Wear part: the teeth along one lip of a small clamshell bucket, to be changed by the owner with hand tools.

The lip is flat 1.21 mm steel sheet. Measured from where the shell's curve ends, it runs 10 mm to its edge. The shell's side walls are 72 mm apart. They stand proud of the lip's outside, where the teeth go, by 2 mm at the curve and 1.3 mm at the edge. You may drill the lip, and both its faces can be reached with the bucket open.

The opposite lip carries five teeth at 0, 13 and 26 mm either side of the middle, 6.2 mm wide at the root and 3.6 mm at the tip. They cross the closing line by 4.4 mm, and yours must pass between them while the lips still meet.

A single tooth may take the whole closing force, 37 N. Wet sand and gravel. 300 a year.

Five teeth opposite leave six places for mine, at 6.5, 19.5 and 32.5 mm from the middle. I cut all six in one strip by laser from 1.21 mm stainless 304, which stays below the walls' rims and needs no paint to wear off.

The strip is 71.4 mm long, 0.3 mm short of each wall. Its body ends 1.8 mm behind the lip's edge, so the lips meet and not the strips. The teeth reach 5.2 mm past the edge and taper from 6.2 to 3.6 mm; where they cross the others on the closing line, about 1.1 mm stays free at each side.

A stone between the lips pushes the tooth away from the lip, whose edge then gives it no support. With 37 N across one tip, the tooth bends at its root, 7 mm back, at 37 x 7 / 1.51 mm³ = 171 MPa, below the yield of 304. The tips are ground to a 25 degree bevel with a 0.3 mm land. Four 1.8 mm holes take M1.6 bolts and nuts.

The model, in CadQuery:

```python
"""Six tooth strip."""

from math import cos, radians, sin
import cadquery as cq

T12 = 1.21
CLEARANCE = {1.6: 1.8, 2: 2.2, 3: 3.2}  # holes for screws, ISO 273
TOOTH_PITCH, TOOTH_ROOT_W, TOOTH_TIP_W, TOOTH_BEVEL, TOOTH_LAND = 13, 6.2, 3.6, 25, 0.3
STRIP_L, STRIP_BACK, STRIP_BOLT, STRIP_ROOT, STRIP_TIP = 71.4, 2, 5.4, 8.2, 15.2  # from the end of the arc
STRIP_BOLTS = {5: (-2, -1, 1, 2), 6: (-2.5, -0.5, 0.5, 2.5)}  # in tooth pitches, by the number of teeth


def polar(r, angle, centre=(0, 0)):
    return (centre[0] + r * cos(radians(angle)), centre[1] + r * sin(radians(angle)))


def strip_bolts(teeth):
    return [(STRIP_BOLT, k * TOOTH_PITCH) for k in STRIP_BOLTS[teeth]]


def strip_outline(teeth):
    corners = [(STRIP_BACK, STRIP_L / 2), (STRIP_BACK, -STRIP_L / 2), (STRIP_ROOT, -STRIP_L / 2)]
    for k in range(teeth):
        y = (k - (teeth - 1) / 2) * TOOTH_PITCH
        corners += [(STRIP_ROOT, y - TOOTH_ROOT_W / 2), (STRIP_TIP, y - TOOTH_TIP_W / 2), (STRIP_TIP, y + TOOTH_TIP_W / 2), (STRIP_ROOT, y + TOOTH_ROOT_W / 2)]
    corners.append((STRIP_ROOT, STRIP_L / 2))
    if teeth == 6:  # its outer teeth run out into the ends
        corners = corners[:3] + corners[4:-2] + corners[-1:]
    return (
        cq.Workplane("XY")
        .polyline(corners)
        .close()
        .pushPoints(strip_bolts(teeth))
        .circle(CLEARANCE[1.6] / 2)
    )


teeth = 6

# the bevel on the tips
edge = (STRIP_TIP, TOOTH_LAND)
bevel = (
    cq.Workplane("XZ")
    .polyline([edge, (STRIP_TIP, 2 * T12), polar(4 * T12, 180 - TOOTH_BEVEL, edge)])
    .close()
    .extrude(STRIP_L, both=True)
)

result = strip_outline(teeth).extrude(T12).cut(bevel)
```
